In a robotic thumb, a worm's thrust bearing sits partly in a motor plate. This block keeps it there and closes part of the base's open underside. Datum: worm axis on the plate's front face; mm.

- Bearing 17 outside, 9 long; 3.5 of it lies in the plate. Only the outer ring may be touched.
- The worm's 12.4 collar begins 6 in front of the plate.
- When the thumb is driven open against its stop, the bearing pulls away from the plate with up to 450 N.
- M2 threads in the plate at y/z 8/−8 and −8/8.
- Side walls of the base 22.6 apart; the block should fit closely between them.
- Underside flush with the base: radius 21.5 about a point 1 below the axis.
- Worm wheel above: radius 16.25, its axis 17.5 in front of the plate and 23 up.
- Greased, unsealed; 40 a year.

The bearing stands 5.5 mm out of the plate, so the block is that deep plus a 1 mm lip: 6.5 mm. The lip's 15 mm hole holds the outer ring and clears the worm's collar. The seat is 16.99 mm, a light press.

The two M2 screws share 450 N, about 110 MPa in each thread, which ordinary steel screws carry easily. They stand diagonally, 11.3 mm from the axis, outside the seat.

At 22.54 mm wide, the block has 0.03 mm each side between the walls. Its top lies 10.2 mm above the axis. At the block's front edge the wheel comes down to 11 mm, so it passes 0.8 mm above the edge, and 0.6 mm from it at the nearest, along the wheel's radius. The bottom is cut to the base's own radius and lies flush.

I mill outline, seat and holes from 6061 in one set-up, then face the block to thickness.

The model, in CadQuery:

```python
"""Thumb thrust block.

The origin lies on the worm wheel's axis, 17.5 in front of the plate's front face and 23 above the worm axis; x points away from the plate, z up.
"""

import math
import cadquery as cq

MODULE = 1.25
WHEEL_TEETH = 24
WORM_PITCH_D = 16
CENTRES = (MODULE * WHEEL_TEETH + WORM_PITCH_D) / 2
THRUST_BEARING = (6, 17, 9)
WORM_SEAT_PRESS = 0.01
BASE_W = 43
BASE_REAR = -23
PLATE_T = 5.5
BLOCK_PLAY = 0.03
PLATE_FRONT = BASE_REAR + PLATE_T
RECESS = 3.5
WELL_W = 22.6
THRUST_T = 6.5
THRUST_TOP = -12.8
THRUST_SCREWS = [(s * 8, -CENTRES - s * 8) for s in (1, -1)]
ROUND = -24  # centre of the round underside
THRUST_SEAT = THRUST_BEARING[2] - RECESS

# In y and z: straight sides down to a round underside.
half_w = WELL_W / 2 - BLOCK_PLAY
radius = BASE_W / 2
side_end = ROUND - math.sqrt(radius**2 - half_w**2)

block = (
    cq.Workplane("YZ", origin=(PLATE_FRONT, 0, 0))
    .moveTo(-half_w, THRUST_TOP)
    .lineTo(-half_w, side_end)
    .threePointArc((0, ROUND - radius), (half_w, side_end))
    .lineTo(half_w, THRUST_TOP)
    .close()
    .extrude(THRUST_T)
    .edges("|X")
    .edges(">Z")
    .fillet(2)
)

# A bearing's seat, with a lead-in and a lip that stops the outer ring alone.
seat_centre = (PLATE_FRONT, 0, -CENTRES)
block = (
    block.faces("<X")
    .workplane(origin=seat_centre)
    .cboreHole(THRUST_BEARING[1] - 2, THRUST_BEARING[1] - WORM_SEAT_PRESS, THRUST_SEAT)
    .faces("<X")
    .edges(cq.selectors.NearestToPointSelector(seat_centre))
    .chamfer(0.3)
)

screws = (
    cq.Workplane("YZ", origin=(PLATE_FRONT, 0, 0))
    .pushPoints(THRUST_SCREWS)
    .circle(2.4 / 2)
    .extrude(THRUST_T)
)

result = block.cut(screws)
```
